At the foot of a slim vertical arm hangs a small frame for suction cups or fingers. Your part is its backbone, horizontal and centred on the arm's axis, which is the datum; x runs along the part.

- Above: the arm's end cap, with two M8 threads at x = ±12.
- Below: two cross bars, 50 mm wide and 20 mm thick, at x = ±210, each held by two M8 screws at y = ±13.
- On top: a bracket for an air coupling, with two M5 screws at x = -107 and -73, y = -10.

The frame carries 125 N, possibly all on one bar, and shouldn't droop more than 0.3 mm there. Every gram rides on the arm's lift motor. 40 a year, in coolant mist.

Weight on the arm and the 0.3 mm droop pull against each other, so I chose aluminium, a 50 x 20 mm section of 6061-T6. With all 125 N on one bar, 210 mm out, it droops 125 x 210³ / (3 x 69,000 x 33,333) = 0.17 mm. Stress at the holes beside the arm is about 9 MPa.

The length is 470 mm, which ends flush with the outer edges of the two bars. The 50 mm width matches theirs and leaves room for the screw pairs 26 mm apart.

The two middle holes are 9 mm clearance, since their screws go up into the cap. The four for the bars and the two for the bracket are tapped right through, so no nuts are needed. It is milled from plate with 4 mm corners, then anodised.

The part in OpenSCAD (millimetres):

```openscad
// Tool spine, drawn upside down: z = 0 is the top face, against the arm's cap, and z runs down to the bars.
//
// Seen from above with x to the right, y runs toward you.

$fn = 96;

M8_CLEARANCE = 9;
M8_TAP = 8;
M5_TAP = 5;

PLATE_T = 20;
FRAME_WIDTH = 50;
LENGTH = 470;
CORNER_RADIUS = 4;

ARM_SCREW_X = 12;
TOOL_BAR_X = 210;
TOOL_BAR_SCREW_Y = 13;
COUPLING_BRACKET_AT = [-90, 20];  // the coupling stands free above the spine
COUPLING_SCREWS = [17, -30];  // from the bracket's origin, to either side along x

eps = 0.01;


function both(size, about = 0) = [about - size, about + size];

function grid(xs, ys) = [for (x = xs, y = ys) [x, y]];


module outline() {
    offset(r = CORNER_RADIUS)
        offset(delta = -CORNER_RADIUS)
            square([LENGTH, FRAME_WIDTH], center = true);
}

module drill(diameter, spots) {
    for (p = spots)
        translate([p[0], p[1], -eps])
            cylinder(d = diameter, h = PLATE_T + 2 * eps);
}


difference() {
    linear_extrude(PLATE_T)
        outline();

    drill(M8_CLEARANCE, grid(both(ARM_SCREW_X), [0]));
    drill(M8_TAP, grid(both(TOOL_BAR_X), both(TOOL_BAR_SCREW_Y)));
    drill(M5_TAP, grid(both(COUPLING_SCREWS[0], COUPLING_BRACKET_AT[0]),
                       [COUPLING_BRACKET_AT[1] + COUPLING_SCREWS[1]]));
}
```
